The filter basket of a pool robot empties through its bottom, and this door closes it. From the middle of the basket's lower edge, with x along its length, the basket is 216 by 124 mm with walls of 2.5; it has hinge knuckles from 38 to 45 either side of the middle at x = 113.5 for 4 mm pins, and a catch at the other end, 8 wide, 1.6 proud and 8 to 13 up. Dirty water arrives through a fixed chute, about 145 by 30 outside, that ends 11 above the edge, and must go on past a rubber flap held by three plugs in 4.2 holes, 50 apart. Four springs, 16.6 across, push up from below at (±90, ±44) with 25 N each, while a clogged filter draws the basket down with about 80 N. It should open by thumb and fold right back; 60,000 a year.

Polypropylene stands chlorine and lets a latch tab flex for years, so door, hinge lugs and latch are one moulding.

A chimney 30 high rises from the 2.5 mm plate and slips over the chute with about 0.45 of gap all round. Its flared mouth finds the chute as the basket comes down. On top, an opening of 142 by 22 leaves a ledge for the flap and its plugs, so dirt that has come in stays above the flap.

Shallow cups underneath centre the springs near the corners, where the basket's walls back the door. Thus the springs also hold it shut. The long edges have neither hinge nor catch, so ribs 14 high and 200 long stiffen them against the clogged filter's load, and a low lip fits inside the basket.

The latch tab has a window that hooks over the catch, and its end leans out for the thumb.

The model, in CadQuery:

```python
"""Basket door."""

import math
import cadquery as cq

WALL = 2.5
FINE = 0.6  # least draft, on deep walls and ribs
PIN_TIGHT = 3.92
PLUG_HOLE = 4.2  # for the flap's rubber plugs
INLET_W = 140
INLET_L = 25
SPRING_SEATS = [(x, y) for x in (-90, 90) for y in (-44, 44)]  # near the corners, where the basket's walls back its door
BASKET_W = 216
BASKET_L = 124
DOOR_HINGE = (BASKET_W / 2 + 5.5, 0)
DOOR_KNUCKLE = 38
DOOR_RIB_L, DOOR_RIB_T, DOOR_RIB_H = 200, 2.2, 14
CHIMNEY_TOP, FLAP_PLUGS, FLAP_PLUG_Y, SPRING_CUP = 30, (-50, 0, 50), -11, 3
BASKET_SPRING = 16.6
SIDES = (-1, 1)


def pegs(places, d, root, tip, draft=FINE):
    """Round posts or core pins, d across at the tip and drafted toward the root."""
    wide = d + 2 * abs(tip - root) * math.tan(math.radians(draft))
    return (
        cq.Workplane("XY", origin=(0, 0, root))
        .pushPoints(places)
        .circle(wide / 2)
        .extrude(tip - root, taper=draft)
    )


def drawn(sketch, root, tip, draft=FINE):
    """A sketch extruded from root to tip, narrowing by the draft."""
    return cq.Workplane("XY", origin=(0, 0, root)).placeSketch(sketch).extrude(tip - root, taper=draft)


def plate(width, length, radius):
    return cq.Sketch().rect(width, length).vertices().fillet(radius)


def chimney(grow):
    return plate(INLET_W + 5.9 + 2 * grow, INLET_L + 5.9 + 2 * grow, 5.2 + grow)


def make_basket_door():
    door = drawn(plate(BASKET_W, BASKET_L, 5.5), 0, -WALL, draft=0)

    # lip inside the basket
    door = door.union(drawn(plate(BASKET_W - 2 * WALL - 1, BASKET_L - 2 * WALL - 1, 3), 0, 2, draft=20))
    door = door.cut(drawn(plate(BASKET_W - 2 * WALL - 6, BASKET_L - 2 * WALL - 6, 1), 0, 2, draft=0))

    # ribs that keep the long edges shut when the filter clogs
    ribs = (
        cq.Workplane("XY")
        .pushPoints([(0, side * (BASKET_L / 2 - WALL - 1.8)) for side in SIDES])
        .rect(DOOR_RIB_L, DOOR_RIB_T)
        .extrude(DOOR_RIB_H, taper=FINE)
    )
    door = door.union(ribs)

    door = door.union(drawn(chimney(WALL), 0, CHIMNEY_TOP))
    door = door.cut(drawn(chimney(0), -WALL, CHIMNEY_TOP - WALL))
    door = door.cut(drawn(chimney(1.2), -WALL, -0.5, draft=35))

    door = door.union(pegs(SPRING_SEATS, BASKET_SPRING + 5, 0, SPRING_CUP, draft=25))
    door = door.cut(pegs(SPRING_SEATS, BASKET_SPRING + 1, -WALL, SPRING_CUP - WALL, draft=25))

    inlet = drawn(plate(INLET_W + 2, INLET_L - 3, 4), CHIMNEY_TOP, CHIMNEY_TOP - 3, draft=0)
    door = door.cut(inlet.translate((0, 4, 0)))
    door = door.cut(pegs([(x, FLAP_PLUG_Y) for x in FLAP_PLUGS], PLUG_HOLE, CHIMNEY_TOP - 3, CHIMNEY_TOP, draft=0))

    for side in SIDES:  # lugs of the hinge, about which the door folds right back onto the basket
        lug = (
            cq.Workplane("XZ", origin=(DOOR_HINGE[0], -side * (DOOR_KNUCKLE + 7.4), DOOR_HINGE[1]))
            .circle(4.4)
            .extrude(side * 5)
            .polyline([(-14, -0.1), (-14, -WALL), (-6, -4.4), (2, -4.4), (4.45, -WALL), (4.4, -0.1)])
            .close()
            .extrude(side * 5)
            .moveTo(0, 0)
            .circle(PIN_TIGHT / 2)
            .cutThruAll()
        )
        door = door.union(lug)

    # the latch tab
    edge = -BASKET_W / 2
    tab = (
        cq.Workplane("XZ")
        .polyline([
            (edge + 1, -WALL), (edge + 1, -0.1), (edge - 0.3, -0.1), (edge - 0.3, 16),
            (edge - 2.8, 20), (edge - 4, 20), (edge - 1.8, 15.5), (edge - 2.1, -WALL),
        ])
        .close()
        .extrude(9, both=True)
    )
    window = cq.Workplane("YZ", origin=(edge - 4, 0, 10.1)).rect(9, 6.2).extrude(4)
    return door.union(tab).cut(window)


result = make_basket_door()
```
